- This part stores energy and strikes the output shaft of an impact driver twice a turn. It slides and turns on a spindle, driven by two balls.
- Datum: the centres of those balls at rest; forward is plus.
- Spindle: 12.95 mm. Balls: 4.76 mm, on a 6.5 mm radius, opposite each other. The spindle's V tracks open to the rear; each leg rises 4 mm in 60°, and this part must match them.
- Output shaft: two opposed 40° wings, 37 mm across, from +5.3 to +10.3, on a 19 mm hub with 3 mm root fillets.
- Spring: 27 mm outside, 2.8 mm wire, 118 N at rest and 221 N at full stroke. It presses through a 28 x 1 mm washer and twenty-two 3 mm balls on a 24 mm circle; their front is at -2.3.
- Rubber stop: front face at -19, 17.5 mm across. Stroke: 7 mm.
- Surrounding bore: 40.6 mm at its narrowest.
- Peak torque 90 N m, in grease. 50,000 a year.

Blows need a tough core and rolling balls a hard surface, so the hammer is 16MnCr5: forged, turned, milled, case-hardened and ground.

Most of the mass belongs at the rim. The body is 38 mm across and 16.5 mm long, which leaves at least 1.3 mm to the surrounding bore. Two 40° lugs stand 4.5 mm proud and overlap the wings by 3.7 mm, well inside the 7 mm stroke. They begin at 12.5 mm radius, just outside the wings' root fillets, which end at 12.1 mm.

At 90 N m each lug takes 45 / 0.0155 = 2,900 N. That is 131 MPa on the striking face and about 41 MPa of shear at the root.

A 9 mm deep channel in the back swallows the spring's end and the thrust balls, which run in a groove 0.7 mm deeper. The V tracks open to the front, so a ball mill can reach them and the balls can be inserted last.

CAD program (FreeCAD, mm):

```python
"""Hammer. Z points forward from the body's back face; the datum, the balls' centres at rest, lies at z = 12.

CAM_X and HAMMER_X are places of the balls and the back face along the tool; only their difference counts here.
"""

import math

import FreeCAD as App
import Part
from FreeCAD import Vector

CAM_X = 116
CAM_R = 6.5
CAM_GROOVE = 5
CAM_TURN = 60
CAM_RISE = 4
HAMMER_X, HAMMER_D, HAMMER_LENGTH, HAMMER_BORE = 104, 38, 16.5, 13
CHANNEL = (9, 14.2)
CHANNEL_DEPTH = 9
RACE_R = 12
RACE_DEPTH = 0.7
THRUST_BALL = 3
LUG_R, LUG_ANGLE, LUG_HEIGHT = 12.5, 40, 4.5

ORIGIN = Vector(0, 0, 0)
Z = Vector(0, 0, 1)


def polar(r, degrees):
    return r * math.cos(math.radians(degrees)), r * math.sin(math.radians(degrees))


def turned(profile):
    """A profile (radius, z) revolved about Z."""
    points = [Vector(r, 0, z) for r, z in profile]
    return Part.Face(Part.makePolygon(points + points[:1])).revolve(ORIGIN, Z, 360)


def make_ring(bore, outside, length):
    return Part.makeCylinder(outside / 2, length).cut(Part.makeCylinder(bore / 2, length))


def sector(inner, outer, angle, middle, height):
    """A ring sector, its middle at the given angle from +X."""
    wedge = Part.makeCylinder(outer, height, ORIGIN, Z, angle)
    wedge = wedge.rotated(ORIGIN, Z, middle - angle / 2)
    return wedge.cut(Part.makeCylinder(inner, height))


def cam_point(turn):
    """The ball's centre in the V whose tip lies on +X. The hammer's V opens to the front."""
    return Vector(*polar(CAM_R, turn), CAM_X - HAMMER_X + CAM_RISE * abs(turn) / CAM_TURN)


def cam_pocket():
    """The hammer's V, open to the front."""
    r, high = CAM_GROOVE / 2, 2 * CAM_RISE
    bottom = CAM_X - HAMMER_X
    parts = []
    for lefthand in (False, True):
        helix = Part.makeHelix(360 * CAM_RISE / CAM_TURN, CAM_RISE, CAM_R, 0, lefthand)
        path = Part.Wire(helix.translated(Vector(0, 0, bottom)).Edges)
        edge = path.Edges[0]
        along = edge.tangentAt(edge.FirstParameter)
        up = Vector(0, -along.z, along.y)

        circle = Part.makeCircle(r - 0.02)
        circle.Placement = App.Placement(
            Vector(CAM_R, 0, bottom), App.Rotation(up, along.cross(up), along, "ZXY")
        )
        groove = path.makePipeShell([Part.Wire([circle])], True, True)

        inner, outer = CAM_R - r + 0.01, CAM_R + r - 0.01
        rectangle = Part.makePolygon([
            Vector(inner, 0, bottom),
            Vector(outer, 0, bottom),
            Vector(outer, 0, bottom + high),
            Vector(inner, 0, bottom + high),
            Vector(inner, 0, bottom),
        ])
        opening = path.makePipeShell([rectangle], True, True)
        parts += [groove, opening]

    pocket = parts[0]
    for part in parts[1:]:
        pocket = pocket.fuse(part)

    # round-nosed cutter at the tip and both ends of the V, its seam towards the bore
    nose = r - 0.01
    arc = Part.Arc(
        Vector(nose - r, 0, -r),
        Vector(-(r - nose + nose * math.sqrt(0.5)), 0, -r + nose - nose * math.sqrt(0.5)),
        Vector(-r, 0, -r + nose),
    ).toShape()
    sides = Part.makePolygon([
        Vector(-r, 0, -r + nose),
        Vector(-r, 0, high + 1),
        Vector(0, 0, high + 1),
        Vector(0, 0, -r),
        Vector(nose - r, 0, -r),
    ])
    cutter = Part.Face(Part.Wire([arc] + sides.Edges)).revolve(ORIGIN, Z, 360)
    cutters = [cutter.translated(cam_point(turn)) for turn in (-CAM_TURN, 0, CAM_TURN)]
    return pocket.fuse(cutters)


hammer = Part.makeCylinder(HAMMER_D / 2, HAMMER_LENGTH + LUG_HEIGHT)
hammer = hammer.makeChamfer(0.8, [e for e in hammer.Edges if abs(e.CenterOfMass.z) < 1e-4])

# clear the front face around the lugs
clearance = Part.makeCylinder(HAMMER_D, LUG_HEIGHT)
for middle in (90, 270):
    clearance = clearance.cut(sector(LUG_R, 2 * HAMMER_D, LUG_ANGLE, middle, LUG_HEIGHT))
hammer = hammer.cut(clearance.translated(Vector(0, 0, HAMMER_LENGTH)))

# the roots of the lugs' flanks
roots = [
    e
    for e in hammer.Edges
    if isinstance(e.Curve, Part.Line) and abs(e.CenterOfMass.z - HAMMER_LENGTH) < 1e-4
]
hammer = hammer.makeFillet(0.5, roots)

hammer = hammer.cut(
    turned([
        (0, 0),
        (HAMMER_BORE / 2 + 0.4, 0),
        (HAMMER_BORE / 2, 0.4),
        (HAMMER_BORE / 2, HAMMER_LENGTH),
        (0, HAMMER_LENGTH),
    ])
)
hammer = hammer.cut(make_ring(2 * CHANNEL[0], 2 * CHANNEL[1], CHANNEL_DEPTH))
race = Part.makeTorus(
    RACE_R, THRUST_BALL / 2, Vector(0, 0, CHANNEL_DEPTH + RACE_DEPTH - THRUST_BALL / 2)
)
hammer = hammer.cut(race)

pocket = cam_pocket()
hammer = hammer.cut(pocket).cut(pocket.rotated(ORIGIN, Z, 180))

result = hammer
Part.show(result)
```
